On the rotor shaft of a car's electric drive, something must stop the inner ring of a 6210 ball bearing from sliding toward the pinion. Measured from the ring's side face, the shaft stays at 50.015 mm diameter for 15 mm, the last 0.8 mm chamfered, and then drops to 38 mm; it is bored 18 mm through. The part comes on over pinion teeth 48.7 mm across, and this end of the finished rotor passes through a hole of 81 mm. The ring's shoulder is 63 mm across. Helical teeth push with up to 8.6 kN, the shaft turns at up to 18,000 rpm both ways, and oil at about 100 °C surrounds it. 150,000 are needed a year.

At 18,000 rpm a circlip could lift out of its groove, and a groove would also notch the shaft. A plain ring held by shrinkage avoids both.

- **Fit:** the bore is 49.925 mm, 0.09 mm under the journal, yet it clears the 48.7 mm teeth.
- **Grip:** with 64 mm outside and the shaft bored 18 mm, the pressure is about 68 MPa. Over 13.2 mm of contact, at a friction of 0.12, that holds π x 50 x 13.2 x 68 x 0.12 = 17 kN at rest. At 18,000 rpm the ring widens about 0.005 mm more than the shaft, which leaves about 16 kN, still nearly twice the thrust.
- **Stress:** the bore sees about 280 MPa of hoop tension, so I use tempered 42CrMo4.
- **Assembly:** 0.14 mm of growth, for the fit and some clearance, needs about 230 K of heating.

It is turned from tube, which wastes little metal in the bore. A 0.8 mm chamfer leads the bore on at the bearing face.

CAD program (build123d, mm):

```python
"""Bearing collar. Shrunk on against the mid bearing, it carries the helix's thrust at speeds that would lift a circlip."""

import math
from build123d import *

AXIS = (0, 0)
JOURNAL_FIT = 0.015
SHRINK_FIT = 0.09
CHAMFER = 0.8
MID_BEARING = (50, 90, 20)
BEARING_COLLAR = (MID_BEARING[0] + JOURNAL_FIT - SHRINK_FIT, 64, 14)


def outline(corners):
    """A face through corners (x, y), or (x, y, radius) where they are rounded."""
    points, runs, edges = [Vector(c[0], c[1]) for c in corners], [], []
    for k, (corner, point) in enumerate(zip(corners, points)):
        radius = corner[2] if len(corner) > 2 else 0
        if not radius:
            runs.append([point])
            continue
        back, on = (points[k - 1] - point).normalized(), (points[(k + 1) % len(points)] - point).normalized()
        half = math.acos(back.dot(on)) / 2
        reach, rise = radius / math.tan(half), radius / math.sin(half) - radius
        runs.append([point + back * reach, point + (back + on).normalized() * rise, point + on * reach])
    for run, following in zip(runs, runs[1:] + runs[:1]):
        if len(run) == 3:
            edges.append(Edge.make_three_point_arc(*run))
        edges.append(Edge.make_line(run[-1], following[0]))
    return Face(Wire(edges))


def listed(*items):
    return [one for item in items for one in (item if isinstance(item, list) else [item])]


def turned(profile, at=AXIS):
    """Corners (radius, z) or (radius, z, fillet), revolved about an axis along z."""
    section = Plane(origin=(*at, 0), x_dir=(1, 0, 0), z_dir=(0, -1, 0)) * outline(profile)
    return Solid.revolve(section, 360, Axis((*at, 0), (0, 0, 1)))


def join(*features):
    add(listed(*features))


def cut(*features):
    add(listed(*features), mode=Mode.SUBTRACT)


def stepped(start, steps, lead_in=0):
    """The profile of a shaft or bore from level start through steps (diameter, to level); lead_in widens the mouth."""
    profile, level = [(0, start)], start
    for diameter, end in steps:
        profile += [(diameter / 2, level), (diameter / 2, end)]
        level = end
    if lead_in:
        radius, way = steps[0][0] / 2, math.copysign(1, level - start)
        profile[1:2] = [(radius + lead_in, start), (radius, start + way * abs(lead_in))]
    return [*profile, (0, level)]


def bore(at, mouth, steps, lead_in=CHAMFER):
    return turned(stepped(mouth, steps, lead_in), at)


def make_shrunk_ring(inside, outside, width):
    """Its face z = 0 bears."""
    with BuildPart() as ring:
        join(turned(stepped(width, [(outside, 0)], -CHAMFER)))
        cut(bore(AXIS, 0, [(inside, width)]))
    return ring.part


result = make_shrunk_ring(*BEARING_COLLAR)
```
